Air must leave a landing bag through three relief valves as it takes the blow; this is the fixed part of one. It is clamped by a 12 mm band in a cloth sleeve of 170 mm bore. Measured outward from the sleeve's end, the lid's foam ring (158 x 176 mm, 3 mm thick) lies at 4.1 mm when shut and needs 0.9 mm of squeeze. Inside that ring the lid's underside rises as a hollow cone, from 7.1 mm to more than 21 mm at the stem. The lid's 12 mm stem reaches 64 mm inward and has to be guided; a coil spring of 2 mm wire, 30 mm outside and 61 mm long when shut, pushes a retainer on the stem's end inward with 53 N, and with 90 N at full lift. Lift ends at 35 mm, when that retainer, whose face starts at 61 mm inward, meets a stop. The bag reaches 7.5 kPa. Output is 120 a year.

Ring, spokes, spring seat and guide have to be concentric, so they are one PA12 print.

The spigot is 170.2 mm outside, so the sleeve is drawn tight over it, and 24 mm long, which gives the band room. A 176 mm rim stops the sleeve. Beyond it a 2 mm wide lip stands 5 mm out and presses 0.9 mm into the foam.

Six spokes, 2.5 mm wide and 16 mm deep, carry the hub. Set edge-on to the flow, they leave about 19,600 mm² of bore, more than the 18,300 mm² that opens round the lid at 35 mm, so they do not throttle it. At 7.5 kPa the lid pulls with up to 163 N; each spoke then bends to about 16 MPa.

The guide is 38 mm long with a 12.5 mm bore, so the lid cannot tilt and jam. Its inner end lies 26 mm in, where the retainer stops after 35 mm.

CAD program (FreeCAD, mm):

```python
"""Vent seat. A spigot with a lip for the lid's seal; its spokes carry the stem's guide and the spring's seat."""

import FreeCAD as App
import Part
from FreeCAD import Vector

LEAD_IN = 0.5
VENT_SPIGOT, VENT_WALL, VENT_RIM, VENT_LIP, VENT_SPOKES, VENT_SPOKE = 24, 2, 3, 5, 6, (2.5, 16)
VENT_LID_D = 176
VENT_STEM = 12
VENT_PLAY = 0.5
VENT_LIFT = 35
SPRING_WIRE = 2
SPRING_D = 30
SPRING_FITTED = 61
NECK_D = 170
VENT_OD = NECK_D + 0.2  # the sleeve is drawn tight over it
STEM_END = -VENT_RIM - SPRING_FITTED
SPRING_PILOT = SPRING_D - 2 * SPRING_WIRE - 1

thick, deep = VENT_SPOKE
bore, cup = VENT_OD / 2 - VENT_WALL, SPRING_D / 2 + 1.5

seat = Part.makeCylinder(VENT_OD / 2, VENT_SPIGOT + VENT_LIP, Vector(0, 0, -VENT_SPIGOT))
seat = seat.makeChamfer(LEAD_IN, [e for e in seat.Edges if abs(e.CenterOfMass.z + VENT_SPIGOT) < 0.001])
seat = seat.fuse(Part.makeCylinder(VENT_LID_D / 2, VENT_RIM - 1))  # the sleeve ends against this rim
seat = seat.cut(Part.makeCylinder(bore, 4 * VENT_SPIGOT, Vector(0, 0, -2 * VENT_SPIGOT)))

hub = Part.makeCylinder(cup + thick, deep, Vector(0, 0, -deep))
spoke = Part.makeBox(bore - cup, thick, deep, Vector(cup + 0.5, -thick / 2, -deep))
spokes = [spoke.rotated(Vector(0, 0, 0), Vector(0, 0, 1), i * 360 / VENT_SPOKES) for i in range(VENT_SPOKES)]
seat = seat.multiFuse([hub] + spokes).removeSplitter()

seat = seat.cut(Part.makeCylinder(cup, deep, Vector(0, 0, -VENT_RIM - deep)))
pilot = Part.makeCylinder(SPRING_PILOT / 2, VENT_RIM, Vector(0, 0, -2 * VENT_RIM))
# the retainer stops on the guide's end
guide = Part.makeCylinder(
    VENT_STEM / 2 + thick, VENT_LIFT + VENT_RIM, Vector(0, 0, STEM_END + VENT_RIM + VENT_LIFT)
)
seat = seat.multiFuse([pilot, guide]).removeSplitter()
seat = seat.cut(Part.makeCylinder((VENT_STEM + VENT_PLAY) / 2, 2 * SPRING_FITTED, Vector(0, 0, -SPRING_FITTED)))

result = seat.removeSplitter()
Part.show(result)
```
